We need the pinion for a toy robot's motor. Measure along the motor's axis from the wheel axle, which it crosses at right angles.

The motor's face is at 13.5 mm. Its plain 1.0 mm steel shaft reaches in to 8.8 mm. The pinion drives a 49-tooth crown gear of module 0.4 and 20 degrees, whose teeth lie between 9.6 and 10.8 mm from the axle. The bottoms of that gear's tooth gaps are 2.25 mm from the motor's axis. The crown gear will be cut to suit your tooth form. The first stage needs a ratio of about 6 to 1.

Speed is about 14,000 rpm in both directions, and torque is 0.07 N mm at most. It runs dry. A child pushes the pinion on by hand, and it must then stay on without glue. Quantity: 200,000 a year.

A ratio of 49 to 8 is 6.1, so the pinion gets eight teeth. So few teeth would be weak at the root, and a profile shift of 0.4 module thickens them. The tip radius is 2.1 mm, which clears the crown's gaps by 0.15 mm. The tooth force is only 0.07 / 1.6 = 0.04 N, so moulded acetal is strong enough and runs dry.

The hard part is the grip on a 1 mm shaft. A bore tight all round would turn the moulding's scatter straight into hub stress. I make the bore 1.05 mm and let three narrow ribs, 0.92 mm across, crush on the shaft.

The pinion is 3.9 mm long, from 7.9 to 11.8 mm, so it overlaps the crown's teeth at both ends. Its inner 0.9 mm is closed. The sprue enters there in the middle, and the plastic flows evenly round the bore without a weld line.

The model, in CadQuery:

```python
"""Motor pinion. Z = 0 is its closed inner end, 7.9 mm from the wheel axle, and Z points to the motor.
Only three ribs crush on the shaft: they take up the moulding's scatter, and stress the hub to under 30 MPa.
Its closed end takes the sprue in the middle, so that the hub has no weld line."""

from math import acos, cos, degrees, pi, radians, sin, tan
import cadquery as cq

slip = 0.05  # play of what is only located
module, pressure_angle, backlash = 0.4, 20, 0.1
motor_teeth = 8
motor_form = (0.4, 1.25, 0.85)
motor_front = 13.5
motor_shaft_d, motor_shaft_length = 1, 4.7
pinion_start, pinion_length = 7.9, 3.9
pinion_grip, pinion_rib = 0.08, 14  # its ribs' interference on the diameter, and their angle


def polar(r, angle):
    return (r * cos(radians(angle)), r * sin(radians(angle)))


def turned(outline, arc=360):
    """A solid of revolution about Z through the (radius, z) corners."""
    return cq.Workplane("XZ").polyline(outline).close().revolve(arc, (0, 0, 0), (0, 1, 0))


def padded_bore(bore, tight_d, z0, z1, angle, ramp=0.5):
    """A bore on the Z axis, less three pads of that angle that are tight_d across from z0 to z1, and run out toward both ends."""
    r = tight_d / 2
    pad = turned([(r, z0), (r, z1), (r + 0.2, z1 + ramp), (r + 0.2, z0 - ramp)], angle)
    for k in range(3):
        bore = bore.cut(pad.rotate((0, 0, 0), (0, 0, 1), 90 - angle / 2 + 120 * k))
    return bore


def half_tooth(teeth, form, r):
    """Half the angle (radians) that an involute tooth fills at radius r."""
    alpha = radians(pressure_angle)
    at_r = acos(min(1, module * teeth / 2 * cos(alpha) / r))
    thickness = module * (pi / 2 + 2 * form[0] * tan(alpha)) - backlash / 2
    return thickness / (module * teeth) + tan(alpha) - alpha - tan(at_r) + at_r


def gear_radii(teeth, form):
    """Root and tip radius."""
    shift, dedendum, addendum = form
    return module * (teeth / 2 + shift - dedendum), module * (teeth / 2 + shift + addendum)


def gear_outline(teeth, form):
    """An involute spur gear with its first tooth on +X."""
    root, tip = gear_radii(teeth, form)
    start = max(root, module * teeth / 2 * cos(radians(pressure_angle)))

    def at(r, side, turn):
        return polar(r, 360 * turn / teeth + side * degrees(half_tooth(teeth, form, r)))

    outline = cq.Workplane("XY").moveTo(*at(root, 1, -1))
    for k in range(teeth):
        outline = outline.lineTo(*at(root, -1, k))
        if start > root:
            outline = outline.lineTo(*at(start, -1, k))
        outline = (
            outline.threePointArc(at((start + tip) / 2, -1, k), at(tip, -1, k))
            .lineTo(*at(tip, 1, k))
            .threePointArc(at((start + tip) / 2, 1, k), at(start, 1, k))
        )
        if start > root:
            outline = outline.lineTo(*at(root, 1, k))
    return outline.close()


bottom, r = motor_front - motor_shaft_length - pinion_start, (motor_shaft_d + slip) / 2
bore = turned([(0, bottom), (r, bottom), (r, pinion_length - 0.2), (r + 0.2, pinion_length), (0, pinion_length)])
pinion = (
    gear_outline(motor_teeth, motor_form)
    .extrude(pinion_length)
    .cut(padded_bore(bore, motor_shaft_d - pinion_grip, bottom, pinion_length - 0.6, pinion_rib))
)

result = pinion
```
